Design the piston rod of a pickup's front shock absorber. It slides through an 18 mm lined bush and a rubber lip seal, in reach of road grit.

The datum is the shoulder that the piston stack is clamped against. Below it come 24.2 mm of parts with holes of 10.15 mm or more, then an M10 x 1 nut 11.4 mm high. A stop collar, slipped on from above, has a 5 mm neck to be crimped into the rod from 6.7 to 11.7 mm above the datum. At 309.2 mm a second shoulder carries the top mount: 40.5 mm of parts with bores of 12.4 mm or more, then an M12 x 1.25 nut 14.4 mm high, tightened to 56 N·m from above.

The pull reaches 10 kN, entering at the collar or at the piston. 12,000 a year.

The seal needs a hard, smooth surface that grit will not score, so the rod is C45, turned, induction-hardened, ground and chromed. It is cut to 17.92 mm; 25 µm of chrome brings it to a running fit in the bush.

The lower stud is 10 mm and 38 mm long, the upper stem 12 mm and 58 mm long. Each passes its nut by 2 to 3 mm. At 10 kN the M10 x 1 thread sees 10,000 / 64.5 = 155 MPa and the M12 thread 109 MPa.

The collar's groove is 15.6 mm in diameter. Its shoulder of 61 mm² takes the pull at 164 MPa, and the core left inside it sees only 52 MPa.

Tightening the top nut would spin the rod, so its tip has a 6 mm hexagon socket, broached 6 mm deep over a drilled hole that gives the chips room.

The part in FreeCAD (millimetres):

```python
"""Rod. Its origin is the shoulder that the piston is clamped against."""

import math

import FreeCAD as App
import Part
from FreeCAD import Vector

body_z = 47
body_len = 365
piston_h = 16
piston_z = 183
disc_t = 0.4
pivot_t = 0.4
large_washer = (30, 10.5, 2.5)
rod_d, rod_fit = 18, 0.08  # 18 f7 once it has its 25 um of chrome
stud_d = 10
stud_len = 38
stem_d = 12
stem_len = 58
socket_af, socket_depth = 6, 6
collar_t = 5
crimp_h = 5
groove_d = 15.6
guide_h = 30
cap_thread_len = 10
cap_gap = 1
rebound_fitted = 141
flange_t = 3
buffer_h = 10
shell_t = 3.5
shell_z = 519
shell_h = 23
well_h = 11
rubber_below = 11
retainer_t = 5
cap_z = body_z + body_len + cap_gap - cap_thread_len
guide_z = cap_z - guide_h
rebound_z = guide_z - buffer_h - flange_t - rebound_fitted
collar_z = rebound_z - collar_t
disc_z = piston_z + piston_h
shoulder_z = disc_z + disc_t + pivot_t + large_washer[2]
plate_z = shell_z + shell_h - shell_t
sleeve_z = plate_z - well_h - rubber_below
stem_z = sleeve_z - retainer_t
rod_len = stem_z - shoulder_z
groove_z = collar_z - crimp_h - shoulder_z

r, top = (rod_d - rod_fit) / 2, rod_len + stem_len
profile = [
    Vector(x, 0, z)
    for x, z in [
        (0, -stud_len), (stud_d / 2 - 1, -stud_len), (stud_d / 2, 1 - stud_len), (stud_d / 2, 0), (r - 0.3, 0), (r, 0.3),
        (r, groove_z), (groove_d / 2, groove_z), (groove_d / 2, groove_z + crimp_h), (r, groove_z + crimp_h),
        (r, rod_len - 2), (r - 0.6, rod_len), (stem_d / 2, rod_len), (stem_d / 2, top - 1), (stem_d / 2 - 1, top), (0, top),
    ]
]
rod = Part.Face(Part.makePolygon(profile + profile[:1])).revolve(Vector(0, 0, 0), Vector(0, 0, 1), 360)

# the root of the stem
root = [
    e for e in rod.Edges
    if isinstance(e.Curve, Part.Circle)
    and abs(e.Curve.Radius - stem_d / 2) < 0.01
    and abs(e.Curve.Center.z - rod_len) < 0.01
]
rod = rod.makeFillet(0.5, root)

socket_r = socket_af / math.cos(math.pi / 6) / 2
corners = [
    Vector(socket_r * math.cos(i * math.pi / 3), socket_r * math.sin(i * math.pi / 3), top)
    for i in range(6)
]
# holds the rod while its nut is tightened
socket = Part.Face(Part.makePolygon(corners + corners[:1])).extrude(Vector(0, 0, -socket_depth))
drill = Part.makeCylinder(socket_af / 2, socket_depth + 2, Vector(0, 0, top - socket_depth - 2))

result = rod.cut(socket).cut(drill).removeSplitter()
Part.show(result)
```
